Please design a cover for a motor drive board under a mobile robot, where feet, cables and tools will hit it. Hirers should be able to see the wiring without opening it.

The cover stands on a flat metal plate, z = 0. On the robot this plate hangs face down, so z points to the floor. The board is 66 × 50 mm, centred on the origin, with its component face at z = 4.6. A seven-pole screw terminal of 5.08 mm pitch lies along y = −20 and reaches z = 18.4. Its wires enter from −y at z = 8.8, and its screws are turned from the +z side. Other plugs need a way out:

- USB on the +y side at x = −18;
- two 4-pole plugs on the +y side at x = −1 and 9.5;
- an 8-pole plug on the +x side at y = 3;
- two thin wires on the −x side at y = 11.

All of these stay below z = 10. The plate has M3 threads at (21, 32.5) and (−21, −32.5). The board gives off a few watts. We need 1,000 a year.

Clear polycarbonate shows the wiring and survives knocks that would crack acrylic. At 1,000 a year an injection mould has to stay simple, and that sets the shape.

Every side opening is a notch that runs down to the rim, so the two mould halves form it without slides. The notches' flanks lean 4° where steel shuts on steel, and the walls have 2° of draft.

The hood is 73 × 57 mm at the rim and 21.5 mm high, with 2 mm walls. That leaves 1.5 mm round the board at the rim and 1.1 mm above the terminal. A 36.6 × 5.4 mm slot in the roof lets a screwdriver reach all seven terminal screws with the cover on. Seven vents, 2.4 mm wide, let air through but keep fingers out.

Two ears, 2 mm thick and diagonally opposite, take the M3 screws. Two are enough, because knocks from below press the cover against its plate.

The part in FreeCAD (millimetres):

```python
"""Drive cover. Origin on the face of the metal plate, at the middle of the board; BOARD_Z and BOARD_TOP count from the plate's back, SPREADER_T behind it."""

import math
import FreeCAD as App
import Part
from FreeCAD import Vector

SPREADER_T = 5
BOARD_T = 1.6
BOARD_Z = 8
BOARD_TOP = BOARD_Z + BOARD_T
EARS, EAR_W, EAR_T = ((21, 32.5), (-21, -32.5)), 8, 2
HOOD, HOOD_H, HOOD_ROUND, WALL, DRAFT, SHUT_OFF = (73, 57), 21.5, (5, 3), 2, 2, 4
POLE_PITCH = 5.08
TERMINAL_POLES = 7
TERMINAL_Y = -20
ENTRY_Z = 4.2
USB_X, CAN_X, FEEDBACK_Y, STOP_Y = -18, (-1, 9.5), 3, 11
UP = Vector(0, 0, 1)


def polar(r, angle):
    return r * math.cos(math.radians(angle)), r * math.sin(math.radians(angle))


def rounded(width, height, r, at, z):
    """A closed wire: a rectangle with round corners, level at z."""
    x, y = at
    w, h = width / 2, height / 2
    a, b = w - r, h - r
    return Part.Wire([
        Part.makeCircle(r, Vector(x + a, y + b, z), UP, 0, 90),
        Part.makeLine(Vector(x + a, y + h, z), Vector(x - a, y + h, z)),
        Part.makeCircle(r, Vector(x - a, y + b, z), UP, 90, 180),
        Part.makeLine(Vector(x - w, y + b, z), Vector(x - w, y - b, z)),
        Part.makeCircle(r, Vector(x - a, y - b, z), UP, 180, 270),
        Part.makeLine(Vector(x - a, y - h, z), Vector(x + a, y - h, z)),
        Part.makeCircle(r, Vector(x + a, y - b, z), UP, 270, 360),
        Part.makeLine(Vector(x + w, y - b, z), Vector(x + w, y + b, z)),
    ])


def drafted(size, corner, z0, z1, draft=DRAFT, at=(0, 0)):
    """A block with round corners that has this size at z0 and narrows toward z1."""
    lean = abs(z1 - z0) * math.tan(math.radians(draft))
    wires = [rounded(size[0] - 2 * less, size[1] - 2 * less, corner - less, at, z)
             for z, less in ((z0, 0), (z1, lean))]
    return Part.makeLoft(wires, True, False)


def doorway(place, width, height, depth=8):
    """A notch in a moulded wall that faces +x, open toward the rim; place lies on the rim, 1 mm inside the wall's face."""
    lean = height * math.tan(math.radians(SHUT_OFF))
    points = [(-width / 2 - lean, 0), (width / 2 + lean, 0), (width / 2, height), (-width / 2, height)]
    profile = Part.makePolygon([Vector(-depth / 2, y, z) for y, z in points + points[:1]])
    part = Part.Face(profile).extrude(Vector(depth, 0, 0))
    return part.transformed(place.toMatrix())


def wall(size, facing, along):
    """A place on the rim of a cover, in the wall that faces this way."""
    x, y = polar(1, facing)
    return App.Placement(Vector((size[0] / 2 - 1) * x + along * abs(y), (size[1] / 2 - 1) * y + along * abs(x), 0),
                         App.Rotation(UP, facing))


def hood(size, height, corner, edge, less=0.0):
    """The outside of a moulded cover, or with less = its wall the room in it."""
    top = height - less
    part = drafted((size[0] - 2 * less, size[1] - 2 * less), max(corner - less, 2), 0, top)
    rim = [e for e in part.Edges if e.CenterOfMass.z > top - 0.01]
    return part.makeFillet(max(edge - less, 0.6), rim)


def drive_cover_outside():
    """What the cavity forms: the hood, its two ears, the screwdriver slot and the vents."""
    ears = [drafted((EAR_W, 12), 3.5, 0, EAR_T, at=(x, y - math.copysign(2, y))) for x, y in EARS]
    part = hood(HOOD, HOOD_H, *HOOD_ROUND).fuse(ears).removeSplitter()
    cuts = [Part.makeCone(1.7, 1.8, EAR_T, Vector(x, y, 0)) for x, y in EARS]
    cuts.append(drafted((TERMINAL_POLES * POLE_PITCH + 1, 5.4), 2, HOOD_H, HOOD_H - WALL, at=(0, TERMINAL_Y)))
    for k in range(-3, 4):
        cuts.append(drafted((2.4, 18), 1, HOOD_H, HOOD_H - WALL, at=(6 * k, 2)))
    return part.cut(cuts)


HOOD_DOORS = [(wall(HOOD, facing, along), width, BOARD_TOP - SPREADER_T + over) for facing, along, width, over in
              ((270, 0, 34.5, ENTRY_Z + 3.5), (90, USB_X, 13, 5.5), (90, sum(CAN_X) / 2, 20, 6), (0, FEEDBACK_Y, 15, 6), (180, STOP_Y, 8, 6))]

part = drive_cover_outside()
part = part.cut(hood(HOOD, HOOD_H, *HOOD_ROUND, WALL))
part = part.cut([doorway(*door) for door in HOOD_DOORS])

result = part
Part.show(result)
```
